Each jaw of a demolition grapple has a 6 mm wear plate that keeps rubble off the cylinder behind it. Two of these parts hold the plate, which crews must be able to change from the front. They span the jaw's side plates, whose inner faces are 184 mm apart. The wear plate has 11 mm holes 65 mm to either side of the jaw's middle, in two rows 68 mm apart. The cylinder's rod eye, 60 mm across, is centred 33 mm behind the plate's back and 41 mm below the lower row. Broad lumps bear on the side plates, but a small one can press on the wear plate with up to 50 kN at the lower row and 90 kN at the upper. With four to a machine, that is 48 a year.

Crews unscrew the plate from the front, so the threads belong in a part that stays behind. That is a bar of S690 steel, 184 x 45 x 25 mm, laser-cut, bevelled along one edge and welded at its ends to the side plates. Two M10 holes are tapped through it; 25 mm of thickness gives more than a diameter of thread.

The section is a compromise with the rod eye. A square back corner on the lower bar would run nearly 3 mm into it, so that edge is bevelled, 8 mm off the back and 16 mm off the thickness. That keeps nearly 4 mm to the rod and its eye. The cylinder must go in leaning back, as it lies with the jaw open, or its eye catches the bar.

Strength sets the size. With welded ends, a 30 x 12 mm bar of S355 gives way at about 33 kN if the load is spread along it, and at half that in the middle. The wear plate shares some load, but a small hard lump at full grip could still bend such a bar: its 17 kN is a third of the lower row's 50 kN and under a fifth of the upper row's 90 kN, and a lower bar that bends about 6 mm presses on the rod eye.

The bar of S690 holds about 98 kN in the middle, even if the welds let its ends turn: 4 x 690 N/mm2 x a plastic modulus of 6550 mm3 / 184 mm. At 50 kN the lower one bends by 0.6 mm. At 90 kN the upper one may keep a slight bend, but it has nearly 20 mm free behind it.

One shape serves both rows. Its holes lie 15 mm from the bevelled side, and the upper bar is welded in turned end for end, with its bevel up, which leaves 8 mm between the two. S690 needs preheating and low-hydrogen wire. The price is weight: 1.5 kg a bar, three times that of the thin one.

CAD program (FreeCAD, mm):

```python
"""Face bar."""

import FreeCAD as App
import Part
from FreeCAD import Vector

JAW_INSIDE = 92
FACE_BAR, FACE_EDGE, FACE_BEVEL = (45, 25), 15, (8, 16)  # S690; edge: from the screws to the bevelled side; bevel: off the back and off the thickness
FACE_SCREW_Y = 65

edge, back = -FACE_EDGE, -FACE_BAR[1] / 2
profile = Part.makePolygon([
    Vector(edge + FACE_BAR[0], -JAW_INSIDE, back),
    Vector(edge + FACE_BAR[0], -JAW_INSIDE, -back),
    Vector(edge, -JAW_INSIDE, -back),
    Vector(edge, -JAW_INSIDE, back + FACE_BEVEL[1]),  # clears the cylinder's rod and its eye
    Vector(edge + FACE_BEVEL[0], -JAW_INSIDE, back),
    Vector(edge + FACE_BAR[0], -JAW_INSIDE, back),
])
piece = Part.Face(profile).extrude(Vector(0, 2 * JAW_INSIDE, 0))

for y in (FACE_SCREW_Y, -FACE_SCREW_Y):
    piece = piece.cut(Part.makeCylinder(10 / 2, FACE_BAR[1] + 2, Vector(0, y, back - 1)))

result = piece
Part.show(result)
```
